In a condenser, refrigerant runs to and fro through U-shaped tubes, which also hold the fin block and its end plates together. The holes are 8.2 in diameter and 25.4 apart; block and plates measure 220.8 from outer face to outer face. Return bends of 7.94 tube are brazed to the open ends; they stand out 23.5 beyond them, and there is 31 of room outside the plate on that side. On the other side there is 25. The circuit must bear 52 bar, and R410A with its oil must meet only clean copper or steel. Twelve go into each condenser: 18,000 a year.

The tube must go in loose and end up tight, so it has to be soft copper that can be expanded. I take 7.938 x 0.75 tube, which slides into the 8.2 holes with 0.26 of play.

The U is bent over a mandrel at a radius of 12.7. This is half the hole spacing and 1.6 diameters, tight enough to need the mandrel. Its crown stands 18.4 outside the far plate.

Once laced, the legs are expanded to 8.28 through both plates and all the fins, which locks the block and gives the heat a metal path. The wall thins to 0.71; at 52 bar it sees about 25 MPa.

The ends stand 6 outside the near plate, within the 7.5 that the return bends leave. They are belled to 8.04 over 5.5, which forms a brazing socket. The bell is wider than the hole, so it is made last.

The model, in OpenSCAD:

```openscad
// Hairpin. Laced loose, then expanded from its mouths into the fins' collars and the end plates, and belled.

$fn = 96;
eps = 0.01;

T_BASE = 1.52;
// 3.3 m2 of fins shed 1.8 kW at 22 K over the room
FIN = 0.15;
FIN_PITCH = 1.6;
FIN_COUNT = 137;
X_FINS = -84;
FIN_PACK = (FIN_COUNT - 1) * FIN_PITCH + FIN;
TUBE_PITCH = 25.4;
HAIRPIN_D = 7.938;
HAIRPIN_WALL = 0.75;
EXPANDED_D = 8.28;
// the hairpins' mouths are belled for the return bends
X_PLATES = [X_FINS - T_BASE, X_FINS + FIN_PACK];
X_MOUTHS = X_FINS - 7.5;
BELL = 5.5;
SOCKET_PLAY = 0.1;

X_LACED = X_MOUTHS + BELL;
X_BEND = X_PLATES[1] + 16 - TUBE_PITCH / 2;  // where the legs run into the bend

expanded = true;

bore = HAIRPIN_D - 2 * HAIRPIN_WALL;
bell = HAIRPIN_D + SOCKET_PLAY;
metal = pow(HAIRPIN_D, 2) - pow(bore, 2);

// A round bar along x, from a to b.
module rod(a, b, d) {
    translate([a, 0, 0])
        rotate([0, 90, 0])
            cylinder(d = d, h = b - a);
}

// Two legs from x = start, joined by a half-turn bend.
module bent(start, d) {
    for (z = [0, TUBE_PITCH])
        translate([0, 0, z])
            rod(start, X_BEND + eps, d);
    translate([X_BEND, 0, TUBE_PITCH / 2])
        rotate([90, 0, 0])
            rotate([0, 0, -90])
                rotate_extrude(angle = 180)
                    translate([TUBE_PITCH / 2, 0])
                        circle(d = d);
}

// A solid hairpin, with its legs widened up to the far plate and again at the mouths.
module hairpin(start, d, expanded_d, bell_d) {
    bent(start, d);
    if (expanded)
        for (z = [0, TUBE_PITCH])
            translate([0, 0, z]) {
                rod(start, X_PLATES[1] + T_BASE, expanded_d);
                rod(start, X_LACED, bell_d);
            }
}

difference() {
    hairpin(X_MOUTHS, HAIRPIN_D, EXPANDED_D, sqrt(pow(bell, 2) + metal));
    hairpin(X_MOUTHS - eps, bore, sqrt(pow(EXPANDED_D, 2) - metal), bell);
}
```
